Where three 1 mm cores, side by side, leave a small servo, a 10 N pull must end in the case and not at the solder joints, and dust must stay out. Heights count from the case's underside: the end wall is 1 mm thick and has a notch 4.2 mm wide from 0.5 to 2.7 mm, closed above by an aluminium layer, with the cores' centres at 1.6 mm. Behind the wall there is a floor at 0.8 mm and room 5.5 mm wide and 1.6 mm deep, but only 1.1 mm deep from 2.2 to 3.0 mm, where the control board's edge stands; from 3.6 mm up, the wall stands 0.2 mm further in. Outside, nothing may rise above 2.7 mm, because the servo is tilted into its frame with the lead attached. The yearly need is 30,000.

Sealing and bending both ask for something soft, and the pull asks for a firm grip on the cores. TPU moulded straight onto the lead gives both, since it bonds to the insulation.

In the notch the neck is 2.3 mm high, 0.1 mm more than the opening, so closing the case squeezes it tight. Behind the wall a flange 0.8 mm thick stands on the floor. It overlaps the wall by 0.6 mm at each side and by 1.0 mm above the notch, where it just presses on the thicker part of the wall. That is about 7.6 mm² of hook, so 10 N gives some 1.3 MPa.

Outside, a second flange of the same thickness covers the joint at both sides. It is only as high as the notch, which leaves the tilt free. A rounded nose carries on to 2.6 mm from the wall, so the cores don't bend at a sharp edge.

The model, in FreeCAD:

```python
"""Strain relief. Moulded onto the lead, to whose insulation it bonds. Along x, from the middle of the end wall; outside, nothing stands above the notch.
z = 0 is at the cores' centres, 1.6 above the case's underside; BOTTOM_Z, MID_Z and LEAD_Z count from 0.1 below that underside."""

import math

import FreeCAD as App
import Part
from FreeCAD import Vector

WALL = 1.0
FLOOR = 0.8
BOTTOM_H = 2.7
FILM_T = 0.1
BOTTOM_Z = FILM_T
MID_Z = BOTTOM_Z + BOTTOM_H
CORE_D = 1.0
NOTCH_W, NOTCH_H = 4.2, 2.2  # all in the bottom cover, so that the servo tilts into a frame opening of 23.4
LEAD_Z = MID_Z - NOTCH_H / 2
RELIEF_FLANGE, RELIEF_LIP, RELIEF_HOOK, RELIEF_NOSE, RELIEF_SQUEEZE = 0.8, 0.6, 1.0, 2.6, 0.1


def lead_ribbon(length):
    """The three cores side by side, along x."""
    x, y, r = -length / 2, CORE_D, CORE_D / 2
    wire = Part.Wire([
        Part.LineSegment(Vector(x, -y, -r), Vector(x, y, -r)).toShape(),
        Part.Arc(Vector(x, y, -r), Vector(x, y + r, 0), Vector(x, y, r)).toShape(),
        Part.LineSegment(Vector(x, y, r), Vector(x, -y, r)).toShape(),
        Part.Arc(Vector(x, -y, r), Vector(x, -y - r, 0), Vector(x, -y, -r)).toShape(),
    ])
    return Part.Face(wire).extrude(Vector(length, 0, 0))


def rounded_rectangle(x, z, width, height, radius):
    """Wire across x, centred on y = 0, with its low side at z."""
    y0, y1 = -width / 2, width / 2
    z0, z1 = z, z + height
    r = radius
    m = r * (1 - math.sqrt(0.5))
    return Part.Wire([
        Part.LineSegment(Vector(x, y0 + r, z0), Vector(x, y1 - r, z0)).toShape(),
        Part.Arc(Vector(x, y1 - r, z0), Vector(x, y1 - m, z0 + m), Vector(x, y1, z0 + r)).toShape(),
        Part.LineSegment(Vector(x, y1, z0 + r), Vector(x, y1, z1 - r)).toShape(),
        Part.Arc(Vector(x, y1, z1 - r), Vector(x, y1 - m, z1 - m), Vector(x, y1 - r, z1)).toShape(),
        Part.LineSegment(Vector(x, y1 - r, z1), Vector(x, y0 + r, z1)).toShape(),
        Part.Arc(Vector(x, y0 + r, z1), Vector(x, y0 + m, z1 - m), Vector(x, y0, z1 - r)).toShape(),
        Part.LineSegment(Vector(x, y0, z1 - r), Vector(x, y0, z0 + r)).toShape(),
        Part.Arc(Vector(x, y0, z0 + r), Vector(x, y0 + m, z0 + m), Vector(x, y0 + r, z0)).toShape(),
    ])


# neck, squeezed between bottom cover and mid case
neck_h = NOTCH_H + RELIEF_SQUEEZE
neck = Part.makeBox(WALL, NOTCH_W, neck_h, Vector(-WALL / 2, -NOTCH_W / 2, -neck_h / 2))

# stands on the floor and hooks behind the wall, at both sides and above
hook = Part.Face(rounded_rectangle(
    -WALL / 2 - RELIEF_FLANGE, BOTTOM_Z + FLOOR - LEAD_Z,
    NOTCH_W + 2 * RELIEF_LIP, BOTTOM_H - FLOOR + RELIEF_HOOK, 0.3,
)).extrude(Vector(RELIEF_FLANGE, 0, 0))

flange = Part.Face(rounded_rectangle(
    WALL / 2, -NOTCH_H / 2, NOTCH_W + 2 * RELIEF_LIP, NOTCH_H, 0.6,
)).extrude(Vector(RELIEF_FLANGE, 0, 0))

inset = (RELIEF_NOSE - RELIEF_FLANGE) * math.tan(math.radians(2))
nose = Part.makeLoft([
    rounded_rectangle(WALL / 2 + RELIEF_FLANGE, -NOTCH_H / 2, NOTCH_W, NOTCH_H, 1),
    rounded_rectangle(WALL / 2 + RELIEF_NOSE, -NOTCH_H / 2 + inset, NOTCH_W - 2 * inset, NOTCH_H - 2 * inset, 1 - inset),
], True, True)

relief = neck.multiFuse([hook, flange, nose]).removeSplitter()
relief = relief.cut(lead_ribbon(4 * RELIEF_NOSE)).removeSplitter()

result = relief
Part.show(result)
```
